Under the forearm's nose, the nut that guides the tool shaft lies open to dust and fingers. Close the gap round it, and give the fitter a fixed reference for setting the shaft's turn and height.

Datum: shaft axis and nose underside, z up, x to the front.

- The nose has a 56 mm bore and three M3 threads on a 64 mm circle at 60°, 180° and 300°.
- The nut, 43.5 mm across, turns in the bore and ends at z = 1.
- A 35 mm rubber stop on the shaft must reach the nut. The 40 mm collar below it has risen to z = -5 when the rubber touches, and goes on as the rubber gives.
- The fitter squares the shaft's flat to the reference and puts a gauge block between it and the collar. The reference lies on +x and must clear the collar at the top of the stroke.

The piece carries no load beyond knocks. It is in plain view, white like the arm. 1,000 a year.

Cover and reference become one casting, because a reference that is screwed on separately could shift.

The ring is 74 mm across and 2.5 mm thick, enough for M3 countersunk heads to sit flush; that leaves 2.5 mm for the rubber to give before the collar enters the ring's hole. Its 41 mm hole lets the 35 mm rubber stop through with 3 mm all round, yet still covers the nut's rim. A low collar, 2 mm high and 55.6 mm across, fits the nose's bore and centres the ring.

The reference is a fin at the front, 4.5 mm thick, down to z = -15. It starts 22 mm from the axis, so the 40 mm collar passes with 2 mm to spare. The tip is flat for the gauge block, then slopes up toward the front. A 1 mm fillet strengthens the root.

All of it draws in one direction, which suits a simple die in A380. The die parts at z = 0. The fin, the rim, the 41 mm hole and the screw holes taper by 1.5°, because straight walls would drag in the die. The holes are narrowest at z = 0 and keep their size there; the rim is widest there. Over 2.5 mm the taper moves a wall by less than 0.1 mm. Powder coating gives the white finish.

CAD program (build123d, mm):

```python
"""Nut cover. Closes the nose round the spline nut's face, and lets the bumper through to it; z = 0 lies on the chassis."""

import functools
import math
from build123d import *

def tan(angle):
    return math.tan(math.radians(angle))


def polar(radius, angle, centre=(0, 0)):
    return centre[0] + radius * math.cos(math.radians(angle)), centre[1] + radius * math.sin(math.radians(angle))


def bolt_circle(diameter, count, start=0, centre=(0, 0)):
    return [polar(diameter / 2, start + 360 * k / count, centre) for k in range(count)]


CLEARANCE = {3: 3.4, 4: 4.5, 5: 5.5}
COUNTERSUNK_D = {3: 6.72, 4: 8.96}  # ISO 10642
CAST_DRAFT = 1.5  # the die parts at z = 0: there the holes are narrowest and the rim is widest
NUT_COVER_D, NUT_COVER_BORE, NUT_COVER_T, NUT_COVER_HOLES = 74, 41, 2.5, bolt_circle(64, 3, 60)
FIN_X, FIN_H, FIN_T = (22, 25, 34.5), (15, 6), 4.5
RING_D = 56
FLIP = Rot(180, 0, 0)


def from_below(points, z):
    return [Pos(x, y, z) * FLIP for x, y in points]


def half_section(*points):
    """A polygon of (radius, z), to be revolved about z."""
    with BuildSketch(Plane.XZ) as section:
        Polygon(*points, align=None)
    return section.sketch


def side_view(points, rounds=()):
    """A polygon of (x, z); rounds are (corner, radius)."""
    with BuildSketch(Plane.XZ) as view:
        Polygon(*points, align=None)
        for corner, radius in rounds:
            fillet(view.vertices().sort_by_distance((*points[corner], 0))[0], radius)
    return view.sketch


@functools.cache
def countersunk_hole(depth, m=3, draft=0):
    """With draft, it widens from its far end toward the countersink."""
    r, cone = CLEARANCE[m] / 2, (COUNTERSUNK_D[m] - CLEARANCE[m]) / 2
    wider = (depth - cone) * tan(draft) / (1 - tan(draft))  # where the wall meets the countersink
    with BuildPart() as hole:
        revolve(half_section((0, 0), (r + cone, 0), (r + wider, wider - cone), (r, -depth), (0, -depth)), Axis.Z)
    return hole.part


hole, spigot, (x0, x1, x2), (deep, shallow) = NUT_COVER_BORE / 2, RING_D / 2 - 0.2, FIN_X, FIN_H
with BuildPart() as cover:
    revolve(half_section((hole, 0), (spigot - 2, 0), (spigot - 1.7, 2), (spigot - 0.4, 2), (spigot - 0.1, 1.6), (spigot, 0), (NUT_COVER_D / 2, 0), (NUT_COVER_D / 2 - (NUT_COVER_T - 1) * tan(CAST_DRAFT), 1 - NUT_COVER_T), (NUT_COVER_D / 2 - 1, -NUT_COVER_T), (hole + NUT_COVER_T * tan(CAST_DRAFT), -NUT_COVER_T)), Axis.Z)
    with BuildPart():
        with BuildSketch(Plane.XY.offset(-NUT_COVER_T)):
            with Locations(((x0 + x2) / 2, 0)):
                RectangleRounded(x2 - x0, FIN_T, 1.5)
        extrude(amount=NUT_COVER_T - deep, taper=CAST_DRAFT)
        extrude(side_view([(x1, -deep), (x2, -shallow), (x2, -deep)]), FIN_T, both=True, mode=Mode.SUBTRACT)
    fillet(cover.faces().filter_by(Plane.XY).filter_by_position(Axis.Z, -NUT_COVER_T - 0.1, -NUT_COVER_T + 0.1).face().inner_wires().sort_by(Axis.X)[-1].edges(), 1)
    with Locations(from_below(NUT_COVER_HOLES, -NUT_COVER_T)):
        add(countersunk_hole(NUT_COVER_T, draft=CAST_DRAFT), mode=Mode.SUBTRACT)

result = cover.part
```
